The thumb of a powered glove has no motor: it rests bent 16 degrees at its first joint, may be bent 40 degrees further by the wearer, and must stop firmly after giving 5 degrees the other way, when 5 N presses on its tip 68 mm from the joint. This piece, 50 a year, bridges the joint's 18 mm gap on the outer side, 4.45 mm above a strip that is pinned in both segments and keeps its length; it is fixed in the front segment, slides in the rear one and forms the stop. Both segments have a slot 6.3 mm wide and 0.5 mm high, shared with a 0.15 mm strip underneath and 13 mm deep at the rear, and pairs of 1 mm pins 2.65 mm each side of the centreline, 5 mm from the gap. At the gap each slot has a mouth 2 mm long, where its floor falls away.

The stop load decides the thickness. 5 N × 68 mm / 4.45 mm puts 76 N of compression into this blade. In 301 spring strip, 6 x 0.25 mm and clamped over about 22 mm, a straight one would buckle near 120 N. This one is slightly curved, so the margin needs a test.

Thicker strip would bend worse: at 0.25 mm, 40 degrees over the 18 mm gap already makes about 920 MPa. The blade is laser-cut and rolled to the resting 16 degrees, so that it springs back there.

The stop is cut into the edges. Bending moves the blade 4.45 mm × the angle in radians: 0.4 mm into the rear slot for 5 degrees, and 3.1 mm out for 40. The rear notches are therefore 4.55 mm long, that slide plus 1.05 mm for the pin, and their ends land on the pins. The front notches are 1.05 mm long and fix the blade. It is 36 mm long and stays clear of the slot's blind end.

CAD program (CadQuery, mm):

```python
"""Thumb MCP top blade; the MCP is the thumb's first joint.

The origin is the middle of the blade's rear end, which at rest lies 9.9 mm behind the gap; x runs toward the front segment, z outward.
"""

import math
import cadquery as cq

SIDES = (-1, 1)  # the strip's two edges
BLADE_W = 6
DRIVE_W = 4
PIN_D = 1
PIN_HOLE, PIN_END, NOTCH_R = 1.05, 1.8, 0.4  # the pins are free in the blades
THUMB_GAPS, THUMB_POSE, THUMB_SPANS, THUMB_GIVE = (18, 16), (16, 5), (45, 45), 5
THUMB_RANGES = [(-THUMB_GIVE, span - THUMB_GIVE) for span in THUMB_SPANS]
THUMB_LAYERS = ((1, 0.3), (5.2, 0.15), (5.45, 0.25))  # height and thickness of its leaves
THUMB_MOUTHS, THUMB_STOP_PINS, THUMB_ROOT_PINS = (2, 2), (5, 6), (5, 5)

k = 0
(bottom_z, _), _, (top_z, top_t) = THUMB_LAYERS

# The bottom blade keeps its length.
angle = THUMB_POSE[k]
radius = (THUMB_GAPS[k] + 2 * THUMB_MOUTHS[k]) / math.radians(angle) + top_z - bottom_z

# How far the top blade slides into its pocket, and out of it.
top_slide = [abs(math.radians(a)) * (top_z - bottom_z) for a in THUMB_RANGES[k]]

rear_l = THUMB_STOP_PINS[k] + PIN_END - THUMB_MOUTHS[k] + top_slide[1]
front_l = THUMB_ROOT_PINS[k] + PIN_END - THUMB_MOUTHS[k]


def bend_point(a, side):
    """A point of the bend in side view, a degrees along it, on one of the strip's two faces."""
    r = radius + side * top_t / 2
    return rear_l + r * math.sin(math.radians(a)), r * math.cos(math.radians(a)) - radius


def pin_notches(plane, x, slide=0):
    """Notches in both edges, for a pair of pins. Long ones let a top blade slide, and their ends are the joint's stops."""
    notches = (
        cq.Sketch()
        .push([(x + slide / 2, side * BLADE_W / 2) for side in SIDES])
        .rect(slide + PIN_HOLE, BLADE_W - DRIVE_W)
        .reset()
        .vertices()
        .fillet(NOTCH_R)
    )
    return cq.Workplane(plane).placeSketch(notches).extrude(PIN_D, both=True)


strip = (
    cq.Workplane("XZ")
    .moveTo(0, -top_t / 2)
    .lineTo(rear_l, -top_t / 2)
    .threePointArc(bend_point(angle / 2, -1), bend_point(angle, -1))
    .polarLine(front_l, -angle)
    .polarLine(top_t, 90 - angle)
    .polarLine(front_l, 180 - angle)
    .threePointArc(bend_point(angle / 2, 1), bend_point(0, 1))
    .lineTo(0, top_t / 2)
    .close()
    .extrude(BLADE_W / 2, both=True)
)

# The front end's plane, with x along the blade
c, s = math.cos(math.radians(angle)), math.sin(math.radians(angle))
bend_x, bend_z = bend_point(angle, 0)
front_end = cq.Plane(
    origin=(bend_x + front_l * c, 0, bend_z - front_l * s),
    xDir=(c, 0, -s),
    normal=(s, 0, c),
)

result = (
    strip
    .cut(pin_notches(cq.Plane.XY(), PIN_END, sum(top_slide)))
    .cut(pin_notches(front_end, -PIN_END))
)
```
